The steering handle of a lifter turns in a fork, and this part joins the fork's two cheeks to a bracket. The datum is the middle of the bracket's flat face, 54 mm wide and 44 high, which has two M10 threads 10 mm left and right. The cheeks are welded on with their inner faces at 21 mm to one side and 27 mm to the other; they are about 42 mm high. In the worst case the cheek at 27 mm twists this part with 405 N m about the horizontal line between the cheeks. The handle's tail sweeps a 40 mm radius about a pivot 70 mm in front of the face, and the M10 screw heads are 10 mm high. 120 a year, painted.

Twist decides this block. Its length is fixed at 48 mm by the cheeks, and I make it 36 mm high, so each cheek stands 2 to 5 mm proud above and below for a fillet weld.

That leaves the thickness. The tail's sweep and the screw heads allow 20 mm at most. At 15 mm the shear is 405 N m / (0.256 x 36 x 15²) = about 195 MPa. At 12 mm it would be about 290. S235 yields in shear near 136 MPa and S355 near 205, so it has to be S355. The margin is thin, and the screw holes cut into it; the bracket's face behind the block should take part of the twist, which a load test has to show.

The shape is a plain rectangle, laser cut from 15 mm plate, with two drilled 10.5 mm holes. It is coated together with the welded fork.

CAD program (build123d, mm):

```python
"""Fork root."""

from math import radians, sin, tan
from build123d import *

FORK_SCREW_Y = 10
FORK_ROOT_T = 15
FORK_ROOT_H = 36
HANDLE = 40
FRICTION_T = 1
INDEX_T = 6
FORK_NEAR = -HANDLE / 2 - FRICTION_T
FORK_FAR = HANDLE / 2 + INDEX_T + FRICTION_T
NZ = (0, 0, -1)
ON_BASE = (Align.CENTER, Align.CENTER, Align.MIN)
SIDES = (-1, 1)


def rounded_corner(before, corner, after, radius):
    """Start, middle and end of the arc that rounds a corner."""
    a, b = (before - corner).normalized(), (after - corner).normalized()
    half = radians(a.get_angle(b)) / 2
    reach = radius / tan(half)
    return corner + a * reach, corner + (a + b).normalized() * (radius / sin(half) - radius), corner + b * reach


def outline(corners, plane=Plane.XY):
    """A sketch through corners (x, y) or (x, y, radius)."""
    points = [Vector(*c[:2]) for c in corners]
    turns = [rounded_corner(points[k - 1], p, points[(k + 1) % len(points)], c[2]) if len(c) > 2 and c[2] else (p, p, p)
             for k, (p, c) in enumerate(zip(points, corners))]
    with BuildSketch(plane) as sketch:
        with BuildLine():
            for k, (start, middle, end) in enumerate(turns):
                if (start - turns[k - 1][2]).length > 1e-6:
                    Line(turns[k - 1][2], start)
                if (end - start).length > 1e-6:
                    ThreePointArc(start, middle, end)
        make_face()
    return sketch.sketch


def hole(at, along, d, depth, **more):
    """A drilled hole; more: sink (countersink diameter) or reamed."""
    return dict(at=at, along=along, d=d, depth=depth, **more)


def drilled(holes):
    """What the drills, taps and countersinks take out."""
    cuts = []
    for h in holes:
        r, depth = h["d"] / 2, h["depth"]
        side = [(0, -1), (r, -1)]
        if "thread" in h:
            major = h["thread"][0] / 2
            side = [(0, -1), (major, -1)] + ([] if h["through"] else [(major, h["length"]), (r, h["length"])])
            r, depth = (major, depth + 1) if h["through"] else (r, depth)
        if "sink" in h:
            side = [(0, 0), (h["sink"] / 2, 0), (r, h["sink"] / 2 - r)]
        section = outline(side + [(r, depth), (0, depth + 0.6 * r)], Plane.XZ)
        with BuildPart() as cut:
            revolve(section, Axis.Z)
        cuts.append(Plane(h["at"], z_dir=h["along"]) * cut.part)
    return cuts


FORK_ROOT_HOLES = [hole((side * FORK_SCREW_Y, 0, FORK_ROOT_T), NZ, 10.5, FORK_ROOT_T + 1) for side in SIDES]

with BuildPart() as root:
    with Locations(((FORK_NEAR + FORK_FAR) / 2, 0)):
        Box(FORK_FAR - FORK_NEAR, FORK_ROOT_H, FORK_ROOT_T, align=ON_BASE)
    add(drilled(FORK_ROOT_HOLES), mode=Mode.SUBTRACT)

result = root.part
```
